If a robot arm overruns its swing, a cast dog under its turntable strikes a post on the base, at a radius of 213 mm. This part sits on the post's flat flank, one on each side, over an M5 thread 10 mm deep. At the end of the working swing, 29 mm lie between flank and dog, and the dog must come to rest within 7° more. There is room for 11 mm all round the axis of the blow. It has to absorb 281 J with no more than 45 kN on the castings, yet the drive's peak of 1,960 N·m must leave it unharmed. Once spent, it is replaced on site, so it should be cheap. Without spares, that is 600 a year.

Stopping 281 J in a few millimetres is more than rubber of this size can take, so the part is used up: a plain slug of soft aluminium that is squashed. 1050 in the half-hard temper H14 flows at about 115 MPa. Annealed stock won't do: it yields at about a third of that, and the drive alone would squash it.

At 15 mm diameter it yields at 177 × 115 = 20 kN, twice the 1,960 / 0.213 = 9.2 kN that the drive can push. At 26 mm long, 3 mm remain before the dog touches. Squeezed by 12.7 mm it absorbs 115 × 4,595 mm³ × ln(26 / 13.3) = 354 J, and the force climbs to 40 kN as the slug spreads. That travel is 3.4°, so the dog rests about 4.2° past the working swing.

It is less than twice as long as it is wide, so it should squash rather than fold. An M5 stud, 8 mm long with a relief at its root, is turned in one piece with it, and a spent slug is simply screwed out.

The model, in build123d:

```python
"""Waist crush buffer."""

from collections import namedtuple
from build123d import *

LEAD_IN = 0.5
PITCH = {3: 0.5, 4: 0.7, 5: 0.8, 6: 1, 8: 1.25, 10: 1.5, 12: 1.75, 16: 2}
Buffer = namedtuple("Buffer", "d height stud")
BUFFER_THREAD = 5
WAIST_CRUSH = Buffer(15, 26, 8)  # 355 J in 12.7 mm or 3.4 degrees, at 20 to 40 kN


def turn(profile, plane=Plane.XY, mode=Mode.ADD):
    """Revolves corners (radius, height) about the plane's z axis."""
    with BuildSketch(Plane(plane.origin, plane.x_dir, -plane.y_dir)) as section:
        Polygon(*profile, align=None)
    revolve(section.sketch, Axis(plane.origin, plane.z_dir), mode=mode)


def threaded_end(diameter, pitch, start, end, relief):
    """Corners of a thread from its shoulder to its chamfered tip, with a relief of that (diameter, width)."""
    way, r = 1 if end > start else -1, diameter / 2
    return [(relief[0] / 2, start), (relief[0] / 2, start + way * relief[1]), (r, start + way * relief[1]), (r, end - way * pitch * 0.75), (r - pitch * 0.75, end)]


CRUSH_RELIEF = (3.7, 1.5)


def crush_profile(size):
    """From the face that is struck to the tip of its stud."""
    r = size.d / 2
    return [(r - LEAD_IN, size.height), (r, size.height - LEAD_IN), (r, 0), *threaded_end(BUFFER_THREAD, PITCH[BUFFER_THREAD], 0, -size.stud, CRUSH_RELIEF)]


size = WAIST_CRUSH

with BuildPart() as slug:
    turn([(0, size.height), *crush_profile(size), (0, -size.stud)])

result = slug.part
```
